This lever releases a breaker pole. Positions are (forward, up) from its axis, contacts closed; heights from the outer face of the pole's base.

- Bearings: 4.3 mm holes, height 2 to 3.6 and 23.4 to 25. A coupler beyond takes a 1.6 x 3.6 mm blade, at opposite ends in the two poles.
- Catch: turns on a pin at (11.7, -2.3); height 16.2 to 19.2, pressing 8 N at (3.9, -6.8), straight at the axis. Hold 0.7 mm of it.
- Bimetal: rises from (-8, -1.2), height 19.7 to 24.7, with 3 N.
- Push rod: 2 mm, rises 4.2 mm from (-15.5, -12.3), height 13.
- Contact arm: height 10 to 13, underside at (-16.7, -8.1) or higher. Knock it up once the catch is free.
- Carrier: turns on the same axis, under the lever up to height 16, with a 4.6 mm bore for the shaft. Its 4.6 mm boss at (-10, -4) takes the lever along by 17.5° on opening, but must allow 15° of tripping.
- Return spring: 5.4 mm bore, above height 19.2; hold one leg.

Flame class V0. 400,000 yearly.

The catch presses straight at the axis, so its 8 N does not turn the lever; only friction and the return spring resist. With 0.7 mm of overlap at 7.8 mm radius, 0.7 / 7.8 rad = 5° frees it.

The bimetal lifts a 2.4 mm finger at 8 mm radius, so it needs about 0.7 mm after its 0.5 mm gap. The rod strikes under a tail at 15.5 mm. The tail reaches down to height 10.3 and carries a hammer, which can meet the arm from 7.5° on, after the catch is free.

A curved slot round the carrier's boss allows the 15° and takes the lever along. A 5 mm arbor centres the spring, beside a 1.7 mm post.

The 4.2 mm shaft has a blade at both ends, so one lever fits either pole. PBT-GF30 V0 is injection moulded because it hardly swells in damp air, which would shift the overlap.

The part in CadQuery (millimetres):

```python
"""Trip lever. The push rod strikes under its tail. That frees the catch in 5 degrees, and then the hammer on the tail knocks the contact arm open."""

from math import acos, atan2, cos, degrees, radians, sin
import cadquery as cq

PITCH = 27
FLOOR = 2
DRAFT = 0.5
PAD = 3.6
PORT_DEPTH = 2
CATCH_PIN = cq.Vector(11.7, -2.3)
ARM_PIN = cq.Vector(-10, -4)
FINGER, LEVER_POST = (-8, 0.5), (1, -5.7)
ARM_Z = 10
LEVER_Z = 16.2
LEVER_T = 3.2
SHAFT_D = 4.2
BOSS_D = 4.6
ARBOR_D = 5
FINGER_D = 2.4
STUD_D = 1.7
BLADE = (1.6, 3.6)
SLOT_PLAY = 0.3
OPEN, OVERTRAVEL = -17.5, 9.5  # degrees: the carrier's turn on opening, after which the blades stand upright; the contact arm's rock on the carrier
NOSE_R = 9
LATCH_LAP = 0.7
TRIP_ANGLE = 7.5
TAIL_Y = -12


def turned(point, angle):
    x, y = point
    c, s = cos(radians(angle)), sin(radians(angle))
    return cq.Vector(x * c - y * s, x * s + y * c)


def bearing(vector):
    return degrees(atan2(vector.y, vector.x))


def knee(a, length_a, b, length_b):
    """Where two bars that are pinned at a and b meet."""
    span = (b - a).Length
    return a + turned((length_a, 0), bearing(b - a) - degrees(acos((length_a**2 + span**2 - length_b**2) / (2 * length_a * span))))


LATCH = knee(cq.Vector(0, 0), (CATCH_PIN.Length**2 - NOSE_R**2) ** 0.5, CATCH_PIN, NOSE_R)  # here the catch's nose pushes straight at the pivot


def outline(corners):
    """A polygon; a third number rounds that corner."""
    points = [corner[:2] for corner in corners]
    sketch = cq.Sketch().polygon(points + points[:1])
    for x, y, *radius in corners:
        if radius:
            sketch = sketch.vertices(cq.NearestToPointSelector((x, y, 0))).fillet(radius[0]).reset()
    return sketch


def peg(d, root, tip, centre=(0, 0)):
    """A round peg from Z = root to Z = tip, with draft toward its tip."""
    return cq.Workplane("XY", origin=(*centre, root)).circle(d / 2).extrude(tip - root, taper=DRAFT)


def stop_slot(peg_at, d, swing, root, height):
    """A curved slot whose sides clear a peg, and whose ends stop it after this swing."""
    r, w = peg_at.Length, d / 2 + SLOT_PLAY
    short = degrees((SLOT_PLAY - 0.02) / r)
    start, end = bearing(peg_at) + short, bearing(peg_at) + swing - short
    middle = (start + end) / 2
    first = turned((r - w, 0), start)
    return (
        cq.Workplane("XY", origin=(0, 0, root))
        .moveTo(first.x, first.y)
        .threePointArc(turned((r - w, 0), middle), turned((r - w, 0), end))
        .threePointArc(turned((r, w), end), turned((r + w, 0), end))
        .threePointArc(turned((r + w, 0), middle), turned((r + w, 0), start))
        .threePointArc(turned((r, -w), start), first)
        .close()
        .extrude(height)
    )


ARM_BELLY = (cq.Vector(-10, -2.2), cq.Vector(-1, -4.6))

top, along = LEVER_Z + LEVER_T - 0.2, (CATCH_PIN - LATCH).normalized()
tooth, heel = LATCH + along * LATCH_LAP, LATCH - along * 2
strike = ARM_BELLY[0] * 0.7 + ARM_BELLY[1] * 0.3
strike = ARM_PIN + turned((strike.x, strike.y), OVERTRAVEL)
hammer = turned((strike.x, strike.y), TRIP_ANGLE)
tail = [(-17, TAIL_Y + 1.7), (-17, TAIL_Y, 0.4), (-11.4, TAIL_Y)]

lever = (
    cq.Workplane("XY", origin=(0, 0, LEVER_Z))
    .placeSketch(outline([(0, 0), (0, 2), (-11, 2.2, 3), (-14.5, -3, 3), *tail, (heel.x, heel.y), (tooth.x, tooth.y)]))
    .extrude(top - LEVER_Z)
)
lever = lever.union(cq.Workplane("XY", origin=(0, 0, LEVER_Z)).circle(ARBOR_D / 2).extrude(top - LEVER_Z))
lever = lever.cut(stop_slot(ARM_PIN, BOSS_D, 2 * TRIP_ANGLE, LEVER_Z, top - LEVER_Z))  # the carrier's boss takes it along when the pole opens

lever = lever.union(
    cq.Workplane("XY", origin=(0, 0, LEVER_Z))
    .placeSketch(outline([*tail, (tail[-1][0], TAIL_Y + 1.5), (hammer.x, hammer.y)]))
    .extrude(ARM_Z + 0.3 - LEVER_Z, taper=DRAFT)
)
lever = lever.union(peg(FINGER_D, top, PITCH - FLOOR - 0.5, FINGER))
# its spring's arbor and post
lever = lever.union(peg(ARBOR_D, top, PITCH - PAD - 0.2))
lever = lever.union(peg(STUD_D, top, PITCH - PAD - 0.5, LEVER_POST))

for root, tip, end in [(LEVER_Z, PORT_DEPTH, 0.2), (top, PITCH - PORT_DEPTH, PITCH - 0.2)]:
    blade = (
        cq.Workplane("XY", origin=(0, 0, tip))
        .transformed(rotate=(0, 0, -OPEN))
        .rect(*BLADE)
        .extrude(end - tip)
    )
    lever = lever.union(peg(SHAFT_D, root, tip)).union(blade)

# leads the shaft into its bearings
lever = lever.faces("<Z or >Z").edges().filter(lambda e: e.Length() < 2).chamfer(0.4)

result = lever
```
